On each of an aircraft's three pusher propellers, a part is needed that spreads the force of the hub bolts and carries the spinner. All sizes are from the shaft's axis. The hub has a raised pilot of 5 mm height, which tapers from 60 mm diameter at its foot to 59 mm, and six M8 bolts on a 101.6 mm circle, two of them square to the blades. The spinner has four inner bosses at 45° to the blades, which face the axis at a radius of 107.05 mm; M4 × 16 screws come in through them and reach to a radius of 99 mm. The whole turns at up to 2,400 rpm in rain. We need 90 a year.

One disc does both jobs, which saves a separate spinner bracket. It is laser-cut from 7.94 mm 6061-T6 and then drilled and tapped from its rim.

The thickness comes from the rim: an M4 thread there keeps 2 mm of metal on each side. The holes are tapped 11 mm deep, and the screws engage over at least 7.5 mm, nearly twice their diameter.

The diameter of 213 mm leaves 0.55 mm to each boss. With 214 mm it would be only 0.05 mm, and a laser-cut rim can stand 0.1 mm proud, so a boss could bind. The four screws, tightened crosswise, draw the bosses evenly onto the rim. A 60.3 mm bore centres on the hub's pilot, which keeps the spinner true, and six 9 mm holes pass the bolts.

Eight 30 mm holes on a 164 mm circle take off about 120 g. They start at 22.5°, so each tapped hole runs into solid metal between two of them, and their even spacing keeps the disc in balance.

The part in CadQuery (millimetres):

```python
"""Spinner plate."""

import cadquery as cq

SPIGOT_D = 60
SPINNER_PLATE_D = 213  # 0.55 clear of each of the spinner's bosses
FISH_T = 7.94
CLEARANCE = {3: 3.4, 4: 4.5, 5: 5.5, 6: 6.6, 8: 9, 10: 11, 12: 13, 16: 17, 20: 21}  # ISO 273 holes
HUB_CIRCLE, HUB_BOLTS, HUB_BOLT = 101.6, 6, 8
TAP_DRILL = {3: 2.5, 4: 3.3, 5: 4.2, 6: 5, 8: 6.8, 10: 8.5}


def drilled(d, depth, tap):
    """What a drill and a tap take away."""
    rim = cq.Workplane("YZ", origin=(SPINNER_PLATE_D / 2, 0, 0))
    drill = rim.circle(TAP_DRILL[d] / 2).extrude(-depth)
    thread = rim.circle(d / 2).extrude(-tap, combine=False)
    return drill.union(thread)


def make_spinner_plate():
    # Flat, with z = 0 in the middle of its thickness.
    piece = (
        cq.Workplane("XY", origin=(0, 0, -FISH_T / 2))
        .circle(SPINNER_PLATE_D / 2)
        .circle((SPIGOT_D + 0.3) / 2)
        .polarArray(HUB_CIRCLE / 2, 0, 360, HUB_BOLTS)
        .circle(CLEARANCE[HUB_BOLT] / 2)
        .extrude(FISH_T)
    )
    windows = (
        cq.Workplane("XY")
        .polarArray(164 / 2, 22.5, 360, 8)
        .circle(30 / 2)
        .extrude(FISH_T, both=True)
    )
    piece = piece.cut(windows)

    spinner_tap = drilled(4, 14, 11)
    for k in range(4):
        piece = piece.cut(spinner_tap.rotate((0, 0, 0), (0, 0, 1), 45 + k * 90))
    return piece


result = make_spinner_plate()
```
